Between gear and motor of a robot joint, the motor shaft's front bearing needs a support. Zero is the rear face of the gear's fixed ring, positive toward the motor.

- Gear ring: Ø37.99 spigot, 0.9 mm proud. Six M3 button-head screws, 12 mm long, on a 44 mm circle pass through it into threads beyond; they also hold this support.
- Housing: Ø50 bore with a shoulder at 3.2, open inside Ø48.04, its inner edge chamfered by 0.2. A force of 3.5 kN passes from the gear ring through the support to this shoulder.
- Bearing: 15 × 21 × 4, front face at 1.8. Its outer ring slides in, and is pushed toward the gear with up to 85 N: 55 from a spring, the rest from the gear at peak torque.
- Motor windings start at 4.0, between 16.5 and 22.3 mm from the axis. The rotor starts at 6.2, inside 15.1 mm.
- 400 a year.

The space is a slot 4 mm deep with a taller pocket in the middle, so the support is a thin disc with a raised bearing seat. It is turned from 7075-T6 bar, then notched and drilled on the mill.

A Ø38 recess, 1 mm deep, centres it on the gear ring's spigot. The Ø49.9 rim stays clear of the housing, so only one fit locates it. The seat is Ø21.02 in a Ø24 boss that ends at 5.8, 0.4 short of the rotor. A lip of Ø19.4 bore takes the 85 N.

Heads 1.65 mm high on a 3.2 mm rim would reach 4.85 and strike the windings. Six notches, 6.2 mm wide and open at the edge, sink them to 3.05 and leave 1.4 mm under each.

The notches take about a quarter of the ring that meets the housing's shoulder. The remaining 62 mm² carry 3.5 kN at 56 MPa.

The part in CadQuery (millimetres):

```python
"""Large bearing carrier. The gear ring's rear face, the brief's zero, lies at z = -11 here; +z points toward the motor."""

import cadquery as cq

SHOULDER_OFFSET = 84.5
EDGE = 0.3  # lead-in and edge break
SLIP = 0.02  # play of a located fit, here added to the bearing's seat
CLEAR = {2: 2.2, 2.5: 2.7, 3: 3.2}
ROLLER_W = 8
HUB_NUT_T = 2
GEAR_SCREWS = 6
SPLINE_SPIGOTS, STACK_RELIEF = (1.5, 0.9), 0.1  # into gear case and carrier; only the gear case fits the housing's bore
CARRIER_T, CARRIER_FLOOR, HEAD_FLOOR = 3.2, 1.8, 1.4  # from the front face to the rim's back, to the bearing and to the screws' heads
BEARING_OD = 21
BEARING_W = 4
BEARING_LIP = 19.4  # bore of the shoulders that bear on its outer ring


class Size:
    """One size of joint. Its z runs along the axis toward the cap, its x along the stub, from where the two cross."""

    def __init__(self, d, stub, step, cup_room, cup_depth, spline_w, spline_pcd, spline_screw):
        self.cup_room = cup_room
        self.spline_pcd = spline_pcd
        self.spline_screw = spline_screw
        self.bore = d - 5  # gear bore and stub socket
        self.seam = stub - step  # where the next link begins
        self.roller_z = self.seam + 2
        self.clamp_z = self.roller_z + ROLLER_W
        self.cup_z = self.clamp_z + HUB_NUT_T
        self.spline_z = self.cup_z + cup_depth
        self.carrier_z = self.spline_z + spline_w
        self.front_bearing = self.carrier_z + CARRIER_FLOOR


LARGE = Size(d=55, stub=38, step=SHOULDER_OFFSET, cup_room=38,
             cup_depth=17.5, spline_w=6, spline_pcd=44, spline_screw=3)


def carrier_section(j):
    outside, back, top, relief = (j.bore - STACK_RELIEF) / 2, j.carrier_z + CARRIER_T, j.front_bearing + BEARING_W, j.carrier_z + SPLINE_SPIGOTS[1] + 0.1
    seat = (BEARING_OD + SLIP) / 2  # only the bearing's inner ring is pressed
    collar = BEARING_OD / 2 + 1.5
    return cq.Workplane("XZ").polyline([
        (BEARING_LIP / 2, relief),
        (j.cup_room / 2, relief),
        (j.cup_room / 2, j.carrier_z),
        (outside - 0.2, j.carrier_z),
        (outside, j.carrier_z + 0.2),
        (outside, back - 0.2),
        (outside - 0.2, back),
        (collar, back),
        (collar, top - EDGE),
        (collar - EDGE, top),
        (seat + EDGE, top),
        (seat, top - EDGE),
        (seat, j.front_bearing),
        (BEARING_LIP / 2, j.front_bearing),
    ]).close()


def head_notches(j):
    return (
        cq.Workplane("XY", origin=(0, 0, j.carrier_z + HEAD_FLOOR))
        .polarArray(j.spline_pcd / 2 + 3, 0, 360, GEAR_SCREWS)
        .slot2D(6 + 2 * j.spline_screw + 0.2, 2 * j.spline_screw + 0.2)
    )


j = LARGE

plate = carrier_section(j).revolve(360, (0, 0, 0), (0, 1, 0))
plate = plate.cut(head_notches(j).extrude(CARRIER_T))
plate = (
    plate.copyWorkplane(cq.Workplane("XY", origin=(0, 0, j.carrier_z + CARRIER_T)))
    .polarArray(j.spline_pcd / 2, 0, 360, GEAR_SCREWS)
    .hole(CLEAR[j.spline_screw])
)

result = plate
```
